Inside each of a drone's two booms, one beam joins a front and a rear lift rotor to the wing. With the wing's leading edge as datum, the rotors' axes are 620 mm forward and 866 mm aft, and each rotor pulls up with 159 N at most; their mounts have 44 mm long tangs, milled to suit the beam, that start 560 mm forward and 806 mm aft. The wing holds the beam from above by two M6 bolts, 68 and 235 mm aft. Between the boom's skin above and a battery below there is room from 3.4 to 42 mm under the wing's flat underside, and 12 mm to each side of the centre plane. After relief by the boom's own weight, the bending moment reaches 104 N m at the front bolt; 120 beams are made a year.

The room is taller than wide and the load is mostly vertical bending, so a rectangular tube on edge suits it. A stock 6061 tube, 20 x 35 x 1.5 mm, also gives open ends into which the mounts' tangs can be bonded. It is sawn to 1,366 mm, from one mount's shoulder to the other's.

Rotor lift bends the ends up, which puts the lower flange in tension and the upper one in compression. I therefore drill only the upper flange, with two 6.6 mm holes for the M6 bolts; the nuts go inside the tube. At the front hole the weakened section sees 104 N m. That gives about 80 MPa in the whole lower flange and about 92 MPa in the upper one, against a yield of 240.

The tube needs no machining beyond the saw cuts and two holes from a jig.

The model, in CadQuery:

```python
"""Boom spar. Only its upper flange, which the rotors' lift compresses, is drilled.

x runs forward from the wing's leading edge, z up from the tube's mid-height, which lies 22.5 mm under the wing's flat underside."""

import cadquery as cq

CLEAR = {2: 2.4, 3: 3.4, 4: 4.5, 5: 5.5, 6: 6.6}  # clearance holes by thread
SEAT_BOLTS = ((-68, 467), (-235, 451))  # the wing's bolts: x, and the height of the seats under their heads, which isn't used here
BOLT_X = [x for x, _ in SEAT_BOLTS]
ROTOR_X = (620, -866)
BOOM_SPAR = (20, 35)
BOOM_SPAR_WALL = 1.5
BOOM_SPAR_R = 2
TANG_X = (46, 60, 104)

BOOM_SPAR_X = (ROTOR_X[1] + TANG_X[1], ROTOR_X[0] - TANG_X[1])


def bar(size, r, span):
    """A bar along x, its long edges rounded by r."""
    return (
        cq.Workplane("YZ", origin=(span[0], 0, 0))
        .rect(*size)
        .extrude(span[1] - span[0])
        .edges("|X")
        .fillet(r)
    )


bore = [s - 2 * BOOM_SPAR_WALL for s in BOOM_SPAR]
holes = (
    cq.Workplane("XY")
    .pushPoints([(x, 0) for x in BOLT_X])
    .circle(CLEAR[6] / 2)
    .extrude(BOOM_SPAR[1])
)

spar = (
    bar(BOOM_SPAR, BOOM_SPAR_R, BOOM_SPAR_X)
    .cut(bar(bore, BOOM_SPAR_R - BOOM_SPAR_WALL, BOOM_SPAR_X))
    .cut(holes)
)

result = spar
```
